Please design the swivel bearing for a mower's front caster. It sits in a boss of the plastic chassis and should go in by hand, without tools.

Datum is the underside of the chassis floor, heights upward:
- The hole is 12.6 mm across at 0, narrows to 12.0 mm at 25 mm, and ends at the boss's top at 26 mm.
- The caster's steel stem is 8 mm thick.
- A 16 mm collar on the stem pushes up from below, with its face at -2 mm. A second collar has its lower face at 36 mm. When the mower's nose is lifted, the stem must drop 8 mm before that collar lands.

The load is 120 N upward from a wheel 25 mm behind the stem, so also 3 N·m of tilt. Mud and water reach it from below, and nobody will grease it. 20,000 a year.

Unlubricated steel in wet dirt points to acetal, and the quantity to injection moulding.

The collars settle the length. The bush fills -2 to 28 mm, which leaves exactly the 8 mm of drop. A 2 mm flange, 18 mm across, lies under the floor and takes the 120 N from the collar at below 1 MPa. The 3 N·m of tilt becomes about 100 N at each end of the 30 mm bore.

The outside follows the hole's taper with 0.05 mm of play all round. Two crossed slits, 13 mm deep, make four fingers at the top, whose barbs catch 0.55 mm over the boss. Once the stem is in, two opposite fingers can bend inward only about 0.7 mm between them, and their barbs need 1.1 mm to slip out, so the bush stays hooked.

The bore opens from 8.2 mm at the flange to 8.7 mm at the top, so that the core pin draws. The price is that the stem can lean by just under 1°, which a caster tolerates.

The part in CadQuery (millimetres):

```python
"""Bush. Its flange bears on z = 0; four barbs catch over the boss, and the stem keeps them spread"""

import cadquery as cq

DRAFT = 0.018  # 1 degree, as a slope
FLOOR_Z = 102
CASTER_BOSS_Z, BUSH_D, BUSH_TAPER = 128, 12, 0.3
STEM_D = 8

BUSH_L, BUSH_SLIT = CASTER_BOSS_Z - FLOOR_Z, (1.5, 13)
BUSH_BORE = [(STEM_D / 2 + 0.1, -2), (STEM_D / 2 + 0.37, BUSH_L + 2)]


def bush_slit(angle):
    width, length = BUSH_SLIT
    bottom, top = BUSH_L + 2 - length, BUSH_L + 3
    low = width / 2
    high = low + DRAFT * (top - bottom)
    return (
        cq.Workplane("YZ")
        .polyline([(-low, bottom), (low, bottom), (high, top), (-high, top)])
        .close()
        .extrude(10, both=True)
        .rotate((0, 0, 0), (0, 0, 1), angle)
    )


r = BUSH_D / 2 - 0.05
bush = (
    cq.Workplane("XZ")
    .polyline([
        BUSH_BORE[0],
        (9, -2),
        (9, 0),
        (r + BUSH_TAPER, 0),
        (r, BUSH_L - 1),
        (r, BUSH_L + 0.2),
        (r + 0.6, BUSH_L + 0.2),
        (r + 0.6, BUSH_L + 0.6),
        (r - 0.2, BUSH_L + 2),
        BUSH_BORE[1],
    ])
    .close()
    .revolve(360, (0, 0, 0), (0, 1, 0))
    .cut(bush_slit(45))
    .cut(bush_slit(135))
)

result = bush
```
